- A compression spring pushes a track's idler wheel aft. This part seats the spring's fixed end and keeps it central on a screw.
- Spring: 30 mm outside, 3 mm wire, 24 mm inside, closed ends, 250 N.
- Screw: M8, running into the spring along its axis and turned for adjustment.
- Behind the part: a flat steel face, square to the screw, with the screw's thread in it.
- The spring's fitted length is 35 mm, so the seat should use little length.
- Mud, water and grit.
- Needed: 120 a year.

Left alone, a 24 mm spring could shift 8 mm sideways on an 8 mm screw and push the idler askew. The cup fills that gap.

It is a small stepped ring of mild steel, turned from bar and zinc plated. The flange is 30 mm across, as wide as the spring, and only 1.5 mm thick, as it lies flat on the face behind it and is merely squeezed: 250 N over the ring under the coil, about 210 mm², is 1.2 MPa. The pilot is 23.5 mm across, which leaves 0.25 mm all round inside the coil. It is 5 mm long, more than one and a half wires, so the end coil can't climb off it.

A plain 9 mm hole lets the M8 screw turn freely. The outer edges are broken by 0.5 mm, so the spring slips on easily.

CAD program (CadQuery, mm):

```python
"""Spring cup."""

import cadquery as cq

CLEAR = {3: 3.4, 4: 4.5, 5: 5.5, 6: 6.6, 8: 9, 10: 11, 12: 13}
TENSION_COIL = 30
SPRING_PILOT = (23.5, 5)
CUP_T = 1.5

edge = 0.5

d, length = SPRING_PILOT
cup = (
    cq.Workplane("XY")
    .circle(TENSION_COIL / 2)
    .extrude(CUP_T)
    .edges("%CIRCLE")
    .chamfer(edge)
    .faces(">Z")
    .workplane()
    .circle(d / 2)
    .extrude(length)
    .faces(">Z")
    .edges()
    .chamfer(edge)
    .faces(">Z")
    .workplane()
    .hole(CLEAR[8])
)

result = cup
```
